This part carries an air cylinder's thrust, 3,486 N out and 2,615 N back, from the piston to a spherical eye. Its datum is the shoulder against the piston, which is 28.6 mm long with a 17 mm bore 5 mm deep, then a 5/8-18 thread. The front face must lie 834.2 mm ahead and take the eye's 3/4-16 shank, 28.6 mm deep. A bronze sleeve of 25.46 mm bore, a lip seal and a wiper run on the part; with the rod in, the wiper's lip stops 12.5 mm behind the front face. At full stroke the eye is 760 mm ahead of the sleeve, 959 mm from the cylinder's pivot, and carries 9 kg sideways. A spanner must hold the part at its front. Yearly need: 300.

The seals and sleeve need a hard, smooth 25.4 mm surface along most of the length. I buy hardened shaft steel ground, chromed and polished, and cut only its ends. As a pinned column 959 mm long, more than its free length, it buckles at 45 kN, 13 times the push.

At the rear, a 16.96 mm spigot centres the piston ahead of a 5/8-18 stud, 28.1 mm long overall. The thread relief is 14 mm in diameter; the pull loads it to 2,615/154 = 17 MPa.

The front is tapped 32 mm deep, so the shank never reaches the bottom. Two flats, 22.2 mm across, take the spanner on a 23.8 mm neck 9.5 mm long. They leave 1.6 mm of wall outside the thread, the thinnest section. A 20° ramp behind the neck lets the lip seal slide on, and ends 0.8 mm ahead of the wiper's lip.

The part in FreeCAD (millimetres):

```python
"""Piston rod. Z = 0 is the shoulder that seats on the piston."""

from math import radians, tan

import FreeCAD as App
import Part
from FreeCAD import Vector

IN = 25.4
STROKE = 26.75 * IN
ROD_D = 1 * IN
LEAD_IN = 0.3
THREAD_CHAMFER = 1
SEAL_LEAD = 20  # degrees of a chamfer that a lip seal passes
HEAD_T = 1.5 * IN
PLATE_T = 1 * IN
PILOT_H = 7 / 32 * IN
PISTON_L = 1.125 * IN
BARREL_L = STROKE + PISTON_L + 2 * PILOT_H
STOP_LENGTH = 3 * IN  # stop plate and stop tube together
STOP_TUBE_L = STOP_LENGTH - PLATE_T
TRUNNION_XI = 9.25 * IN  # its axis behind the retracted rod face
STUD_THREAD = 5 / 8 * IN
STUD_L = PISTON_L - 0.5
SPIGOT_D = 17
SPIGOT_FIT = 0.04
SPIGOT_L = 3
RELIEF_D = 14
RELIEF_W = 3
ROD_OUT = 1.375 * IN  # retracted rod face ahead of the head
ROD_THREAD = 0.75 * IN
NECK_D = 15 / 16 * IN
NECK_L = 3 / 8 * IN
ROD_AF = 7 / 8 * IN
ROD_TAP_DRILL = 17.5
ROD_TAP_DEPTH = 32  # leaves the standard's 1-1/8 in of full thread
ROD_DRILL_DEPTH = 36
DRILL_POINT = 140
EXTENDED = 3.5
ROD_FACE_X = TRUNNION_XI + EXTENDED
HEAD_X = TRUNNION_XI - ROD_OUT  # front face
STOP_TUBE_X = HEAD_X - HEAD_T - STOP_TUBE_L  # this and the rest: rear faces
PLATE_X = STOP_TUBE_X - PLATE_T
BARREL_X = PLATE_X - BARREL_L
PISTON_X = BARREL_X + PILOT_H + EXTENDED
ROD_X = PISTON_X + PISTON_L  # shoulder
ROD_L = ROD_FACE_X - ROD_X
LEAD_SLOPE = tan(radians(SEAL_LEAD))


def section(*points):
    """Half section of a round feature, from (diameter, height) points."""
    corners = [Vector(0, d / 2, z) for d, z in points]
    return Part.Face(Part.makePolygon(corners + corners[:1]))


spigot, neck = SPIGOT_D - SPIGOT_FIT, ROD_L - NECK_L
ramp = (ROD_D - NECK_D) / 2 / LEAD_SLOPE
point = ROD_TAP_DRILL / 2 / tan(radians(DRILL_POINT / 2))
relief = -SPIGOT_L - RELIEF_W
rod = section(
    (0, -STUD_L),
    (STUD_THREAD - 2 * THREAD_CHAMFER, -STUD_L),
    (STUD_THREAD, -STUD_L + THREAD_CHAMFER),
    (STUD_THREAD, relief),
    (RELIEF_D, relief),
    (RELIEF_D, -SPIGOT_L),
    (spigot, -SPIGOT_L),
    (spigot, 0),
    (ROD_D - 2 * LEAD_IN, 0),
    (ROD_D, LEAD_IN),
    (ROD_D, neck - ramp),
    (NECK_D, neck),
    (NECK_D, ROD_L - LEAD_IN),
    (NECK_D - 2 * LEAD_IN, ROD_L),
    (0, ROD_L),
).revolve(Vector(0, 0, 0), Vector(0, 0, 1), 360)

tapped, drilled = ROD_L - ROD_TAP_DEPTH, ROD_L - ROD_DRILL_DEPTH
bore = section(
    (0, ROD_L),
    (ROD_THREAD, ROD_L),
    (ROD_THREAD, tapped),
    (ROD_TAP_DRILL, tapped),
    (ROD_TAP_DRILL, drilled),
    (0, drilled - point),
).revolve(Vector(0, 0, 0), Vector(0, 0, 1), 360)
rod = rod.cut(bore)

# wrench flats
for y in (ROD_AF / 2, -ROD_AF / 2 - ROD_D):
    rod = rod.cut(Part.makeBox(ROD_D, ROD_D, NECK_L, Vector(-ROD_D / 2, y, neck)))

result = rod
Part.show(result)
```
